Please design one double gear that serves as both middle stages in three equal drives of a cleaning robot. That makes six in each, 600,000 a year.

Each gear turns on a fixed 2 mm steel pin, between stops 9.4 mm apart. A 12-tooth pinion drives it, and it drives a 46-tooth wheel, both at a centre distance of 20.3 mm. Teeth are module 0.7, 20°; pinions have a profile shift of +0.3 and wheels -0.3. Each step must reduce by 46:12. In every drive two of these gears stand 20.3 mm apart, the second 4.5 mm higher along its pin, so that their large ends overlap. The wheel after the second one covers at most 4.8 to 9.2 mm from that gear's lower face.

The last mesh carries 12 N in steady running and 56 N if a drive wheel jams. The gearbox is greased and closed.

One moulded piece gives both sets of teeth in line and needs no joint between them. The 46-tooth wheel is 3.5 mm thick: the next gear's wheel passes 4.5 mm higher, which leaves 1 mm between them. The 12-tooth pinion fills the rest of a 9 mm length, with 0.2 mm of play at each stop, and covers the last wheel from 4.8 to 9 mm.

That 4.2 mm of face sets the stress. In steady running 12 N gives about 14 MPa at the root. A jam at 56 N gives about 63 MPa. Dry PA6 yields near 80 MPa, but in room air it takes up water and then yields near 45 MPa, so such a jam can bend the teeth for good. The motor's current must therefore be limited until a jam brings no more than 35 N, which gives 39 MPa, and the case tested. I take PA6 for its toughness under such shocks.

If the teeth met their root circle in sharp corners, the stress there would rise far above these sums and cracks would start. Both sets therefore have a root radius of 0.2 mm, which the mating tips clear. Its surface still carries about 1.4 times these sums: 20 MPa in steady running, and 55 MPa in a jam at 35 N. In damp PA6 such a jam can yield a thin skin at the root, though not the tooth's whole section, so the jam test must also look for cracks there.

The wheel's web is thinned to 2 mm between rim and hub, which evens out cooling and keeps the teeth round. The bore is 2.1 mm, so it runs free on the pin, with a 0.3 mm chamfer at each end for assembly.

CAD program (build123d, mm):

```python
"""Cluster gear."""

import math
from build123d import *

DRAFT = 1
MODULE, PRESSURE_ANGLE, SHIFT, BACKLASH = 0.7, 20, 0.3, 0.06
ROOT_R = 0.2  # keeps cracks from starting at the teeth's roots
PINION_TEETH, WHEEL_TEETH = 12, 46
CLUSTER_FACE = 3.5
CLUSTER_L = 9
GEAR_PIN_D = 2


def polar(r, angle, centre=(0, 0)):
    return centre[0] + r * math.cos(math.radians(angle)), centre[1] + r * math.sin(math.radians(angle))


def discs(points, d):
    with BuildSketch() as outline:
        with Locations(*points):
            Circle(d / 2)
    return outline.sketch


def ring(outer, inner, at=(0, 0)):
    return discs([at], outer) - discs([at], inner)


def figure(*points, r=0, grow=0):
    """A closed outline; a point marked "arc" is the middle of an arc between its neighbours."""
    runs = [run for run in zip(points, points[1:] + points[:1], points[2:] + points[:2]) if len(run[0]) == 2]
    edges = [Edge.make_three_point_arc(a, b[:2], c) if len(b) == 3 else Edge.make_line(a, b) for a, b, c in runs]
    with BuildSketch() as outline:
        make_face(edges)
        if grow:
            offset(amount=grow, kind=Kind.INTERSECTION)
        if r:
            fillet(outline.vertices(), r)
    return outline.sketch


def teeth(count, shift=0):
    """Involute spur teeth with rounded roots, the first on +x."""
    pressure, pitch_r = math.radians(PRESSURE_ANGLE), MODULE * count / 2
    base, tip, root = pitch_r * math.cos(pressure), pitch_r + MODULE * (1 + shift), pitch_r - MODULE * (1.25 - shift)
    involute = lambda angle: math.tan(angle) - angle
    half = lambda r: math.degrees((math.pi / 2 + 2 * shift * math.tan(pressure) - BACKLASH / MODULE) / count + involute(pressure) - involute(math.acos(min(base / r, 1))))
    start = max(base, root + 1.25 * ROOT_R)  # below this the flank is straight, with room for the root's radius; the mating teeth touch it only above
    flank = [(root,), (start,), ((start + tip) / 2, "arc"), (tip,)]
    with BuildSketch() as outline:
        add(figure(*[(*polar(r, 360 * k / count + side * half(r)), *kind) for k in range(count) for side in (-1, 1) for r, *kind in flank[::-side]]))
        fillet([corner for corner in outline.vertices() if math.hypot(corner.X, corner.Y) < (root + start) / 2], ROOT_R)
    return outline.sketch


def drafted(outline, z0, z1, draft=DRAFT, plane=Plane.XY):
    """The outline at z0, drawn to z1 and narrowing on the way."""
    way, solids = Vector(0, 0, z1 - z0), []
    for face in outline.faces():
        prism = Solid.extrude(face.moved(Location((0, 0, z0))), way)
        if draft:
            prism = prism.draft([side for side in prism.faces() if abs(side.normal_at().Z) < 0.5], Plane((0, 0, z0), z_dir=way), draft)
        solids.append(prism.moved(plane.location))
    return solids


def pad(outline, z0, z1, draft=DRAFT, plane=Plane.XY, mode=Mode.ADD):
    add(drafted(outline, z0, z1, draft, plane), mode=mode)


def pocket(outline, mouth, floor, draft=DRAFT, plane=Plane.XY):
    pad(outline, mouth, floor, draft, plane, Mode.SUBTRACT)


def holes(points, d, z0, z1, plane=Plane.XY):
    pocket(discs(points, d), z0, z1, 0, plane)


def lead_in(points, d, mouth, depth, plane=Plane.XY):
    pocket(discs(points, d + 2 * abs(depth)), mouth, mouth + depth, 45, plane)


ORIGIN = [(0, 0)]


def gear_wheel(count, low, high, hub, shift=-SHIFT, web=2):
    """A toothed rim on a thinner web."""
    pad(teeth(count, shift), low, high, 0)
    sunk = (high - low - web) / 2
    for face, floor in ((low, low + sunk), (high, high - sunk)):
        pocket(ring(MODULE * count - 6, hub), face, floor, 10)


count = PINION_TEETH
shift = SHIFT

with BuildPart() as gear:
    gear_wheel(WHEEL_TEETH, 0, CLUSTER_FACE, MODULE * (count + 2) + 1)
    pad(teeth(count, shift), CLUSTER_FACE, CLUSTER_L, 0)
    if count > PINION_TEETH:
        pocket(ring(MODULE * count - 4.6, 5.4), CLUSTER_L, CLUSTER_FACE - 0.8)
    holes(ORIGIN, GEAR_PIN_D + 0.1, 0, CLUSTER_L)
    lead_in(ORIGIN, GEAR_PIN_D + 0.1, 0, 0.3)
    lead_in(ORIGIN, GEAR_PIN_D + 0.1, CLUSTER_L, -0.3)

result = gear.part
```
